Design the turning output of a robot joint: it takes torque from eight pins and passes it to a limb bracket. Depths run inwards from its front face, in mm.
- Bracket: six M4 on a 26.5 circle, the first at 0°; a tapered pilot hole, 16 at the mouth, 5 deep, 10° a side.
- Main bearing: bore 35, depth 6.5 to 11.5, seated from the front.
- Inner bearing: 24 outside, depth 9 to 14, put in from behind. It runs on a shaft nose that ends at depth 9.5.
- Pins: hardened, 3 across, on a 30.4 circle from 7.5°. The worst one takes 660 N at depth 19, at the 25 N m peak.
- Behind it: a collar 26 across, from depth 16.4, and discs from 17. Round it: a fixed ring, bore 38.8.
- 300 N sideways at the front face. Greased, indoors.
- 200 a year.

The pin seats choose the material. Each pin is pressed 6 mm deep, and its 660 N acts about 6 mm from the middle of the seat, so the edge pressure reaches 660 / (3 × 5.8) + 6 × 660 × 6.1 / (3 × 5.8²) = about 280 MPa. That is around the yield of 6061 aluminium, so the flange is tempered 42CrMo4, turned from both ends, with reamed pin holes and ground bearing seats.

It is 16 mm long, which leaves 0.4 mm to the collar behind. A 37 mm shoulder backs the main bearing and clears the fixed ring by 0.9 mm. The inner bearing sits in a 7 mm deep pocket, with relief behind its inner ring.

The M4 holes come from the front and the pin holes from the rear, and they stop short of each other. A 10 mm bore joins pilot and pocket.

CAD program (CadQuery, mm):

```python
"""Output flange: z = 0 on its rear face, so the front face, from which the brief counts depths, is at z = 16."""

from math import cos, hypot, radians, sin, tan
import cadquery as cq

TIGHT = 0.01  # on the diameter, at a pressed bearing ring
STEEL_GRIP = 0.01  # a pressed pin's hole is reamed so much under size, and the m6 pin adds 0.002 to 0.008
LEAD_IN = 0.3
RELIEF = 0.3  # a shoulder steps back from the bearing ring that it must not touch
M1_6, M2_5, M3, M4 = 1.6, 2.5, 3, 4
CORE = {M1_6: 1.25, M2_5: 2.05, M3: 2.5, M4: 3.3}
DRILL_POINT = 140
REAM_STOCK = 0.2
REAM_RUNOUT = 0.6
MAIN_D = 35
END_OD = 24
END_SHOULDER = 21.5
MAIN_JOURNAL = MAIN_D + TIGHT
NOSE_SEAT = END_OD - TIGHT
RATIO = 12
OUT_PINS = 8
OUT_PIN_PCD = 30.4
OUT_PIN_D = 3
OUT_PIN_IN = 6
OUT_PIN_ANGLE = 90 / RATIO  # 7.5 degrees from the first M4 hole to the first pin, to suit the discs
FLANGE_H, FLANGE_COLLAR_D, FLANGE_COLLAR_H, FLANGE_POCKET, POCKET_EDGE = 16, 37, 4.5, 7, 0.5
PILOT_D, PILOT_DEPTH, PILOT_TAPER = 16, 5, 10
FLANGE_HOLES, FLANGE_PCD, FLANGE_THREAD, FLANGE_DEPTH = 6, 26.5, 5.5, 7
THROUGH_BORE = 10


def polar(r, angle):
    return r * cos(radians(angle)), r * sin(radians(angle))


def circle_of(pcd, count, start=0):
    return [polar(pcd / 2, start + 360 * k / count) for k in range(count)]


OUT_PIN_PLACES = circle_of(OUT_PIN_PCD, OUT_PINS, OUT_PIN_ANGLE)
FLANGE_PLACES = circle_of(FLANGE_PCD, FLANGE_HOLES)


def turned(points):
    """Revolves (diameter, z) or (diameter, z, chamfer) corners about the z axis."""
    section = [(d / 2, z) for d, z in chamfered(points)]
    return cq.Workplane("XZ").polyline(section).close().revolve(360, (0, 0, 0), (0, 1, 0))


def chamfered(points):
    """The same corners, each chamfer written out as two."""
    out = []
    for k, (d, z, *size) in enumerate(points):
        if not size:
            out.append((d, z))
            continue
        for other in (points[k - 1], points[(k + 1) % len(points)]):
            step = size[0] / hypot((other[0] - d) / 2, other[1] - z)
            out.append((d + (other[0] - d) * step, z + (other[1] - z) * step))
    return out


def blind_hole(d, depth, core, core_depth, mouth=0.2, point=DRILL_POINT):
    """What a tapped or reamed hole takes away, from z = 0 down."""
    tip = core_depth + core / 2 / tan(radians(point / 2))
    return turned([(0, 0), (d + 2 * mouth, 0), (d, -mouth), (d, -depth), (core, -depth), (core, -core_depth), (0, -round(tip, 3))])


def tapped(size, thread, depth, **words):
    return blind_hole(size, thread, CORE[size], depth, **words)


def reamed(d, depth, **words):
    return blind_hole(d, depth, round(d - REAM_STOCK, 1), depth + REAM_RUNOUT, **words)


def from_front(tool, places, z):
    return cq.Workplane("XY", origin=(0, 0, z)).pushPoints(places).eachpoint(lambda loc: tool.val().moved(loc), True)


def from_rear(tool, places, z):
    return from_front(tool.rotate((0, 0, 0), (1, 0, 0), 180), places, z)


PILOT_FLOOR_D = PILOT_D - 2 * PILOT_DEPTH * tan(radians(PILOT_TAPER))

floor = FLANGE_H - PILOT_DEPTH
flange = turned([(NOSE_SEAT, 0, POCKET_EDGE), (FLANGE_COLLAR_D, 0, LEAD_IN), (FLANGE_COLLAR_D, FLANGE_COLLAR_H), (MAIN_JOURNAL, FLANGE_COLLAR_H), (MAIN_JOURNAL, FLANGE_H, LEAD_IN),
                 (PILOT_D, FLANGE_H, LEAD_IN), (PILOT_FLOOR_D, floor), (THROUGH_BORE, floor), (THROUGH_BORE, FLANGE_POCKET + RELIEF),
                 (END_SHOULDER, FLANGE_POCKET + RELIEF), (END_SHOULDER, FLANGE_POCKET), (NOSE_SEAT, FLANGE_POCKET)])
flange = flange.cut(from_front(tapped(M4, FLANGE_THREAD, FLANGE_DEPTH), FLANGE_PLACES, FLANGE_H))
flange = flange.cut(from_rear(reamed(OUT_PIN_D - STEEL_GRIP, OUT_PIN_IN), OUT_PIN_PLACES, 0))

result = flange
```
